Each side of a drone's landing gear is one leg that stands on the middle of a long skid. This part joins the two tubes. 80 a year. The datum is the point where the leg's axis meets the skid's.

- Skid: carbon tube, 20 mm outside, level, passing right through. At its middle is a 3 mm cross hole that stands plumb.
- Leg: carbon tube, 25 mm outside, square to the skid but leaning 16° inward from plumb. Its end lies 13 mm from the datum. A 3.4 mm cross hole, parallel to the skid, lies 42 mm from the datum.
- The ground is 18 mm below the skid's axis.
- A hard landing on one leg brings 432 N, straight up. The skid must neither turn nor slide.
- Wet grass, mud and stones.

Two crossing bores and a slanted pin hole would need a mould with several slides, which 80 a year can't pay for. The tee is therefore printed in PA12 powder, laid with both sockets flat.

The skid's sleeve is 134 mm long and 28 mm outside, which leaves walls of 3.9 mm. Its length spreads the rocking of a nose-first landing along the thin tube, and gives the glue its area. A 3 mm pin from below fixes place and angle while the glue sets. Its hole is plumb, so it leans 16° in the part. The sleeve ends 4 mm above the ground.

The leg's socket reaches 62 mm up and is 32 mm outside. The leg stands on a web over the skid, so the landing load passes in compression and not through the M3 cross bolt. Flat spot faces 30 mm apart seat that bolt. The bores for the tubes have 0.3 mm of play and a lead-in.

The model, in CadQuery:

```python
"""Tee. The origin is the datum; y runs along the skid, and z up the leg, so it leans 16 degrees from plumb."""

import cadquery as cq

M3_CLEAR = 3.4
SPOT_D = 10
PRINT_PLAY = 0.3  # on the diameter, where a tube enters a printed fitting
LEAD_IN = 0.5
SKID_D = 20
LEG_LEAN = 16
LEG_D = 25
LEG_START, TEE_L, TEE_H, TEE_BOLT = 13, 134, 62, 42
FITTING_D, LEG_FITTING_D = 27, 32
LEG_BOLT_GRIP = 30
GEAR_PIN = (3, 24)
RAIL_D = 20
SIDES = (1, -1)


def rod_y(d, half_length, z=0):
    """A rod along y, centred on the leg's axis at that height."""
    return cq.Workplane("XZ", origin=(0, 0, z)).circle(d / 2).extrude(half_length, both=True)


def bolt_way(body, z, grip, spot=SPOT_D):
    """An M3 hole across a tube joint, with a spot face at each end."""
    body = body.cut(rod_y(M3_CLEAR, grip, z))
    for s in SIDES:
        body = body.cut(cq.Workplane("XZ", origin=(0, s * grip / 2, z)).circle(spot / 2).extrude(-s * 8))
    return body


def pin_way(lean):
    """A plumb hole from below for the pin of a bonded sleeve, in a piece that leans by that angle."""
    return (
        cq.Workplane("XY", origin=(0, 0, -RAIL_D))
        .circle(GEAR_PIN[0] / 2)
        .extrude(RAIL_D + GEAR_PIN[1] / 2 + 0.3)
        .rotate((0, 0, 0), (0, 1, 0), lean)
    )


leg = (
    cq.Workplane("XZ")
    .polyline([(0, 0), (FITTING_D / 2, 0), (LEG_FITTING_D / 2, LEG_START - 3), (LEG_FITTING_D / 2, TEE_H), (0, TEE_H)])
    .close()
    .revolve(360, (0, 0), (0, 1))
)
leg_bore = cq.Workplane("XY", origin=(0, 0, LEG_START)).circle((LEG_D + PRINT_PLAY) / 2).extrude(TEE_H - LEG_START)

tee = (
    rod_y(FITTING_D + 1, TEE_L / 2)
    .union(leg)
    .cut(rod_y(SKID_D + PRINT_PLAY, TEE_L / 2))
    .cut(leg_bore)
)
tee = tee.faces("<Y or >Y").edges(cq.selectors.RadiusNthSelector(0)).chamfer(LEAD_IN)
tee = tee.faces(">Z").edges(cq.selectors.RadiusNthSelector(0)).chamfer(LEAD_IN)
tee = bolt_way(tee, TEE_BOLT, LEG_BOLT_GRIP)
tee = tee.cut(pin_way(LEG_LEAN))

result = tee
```
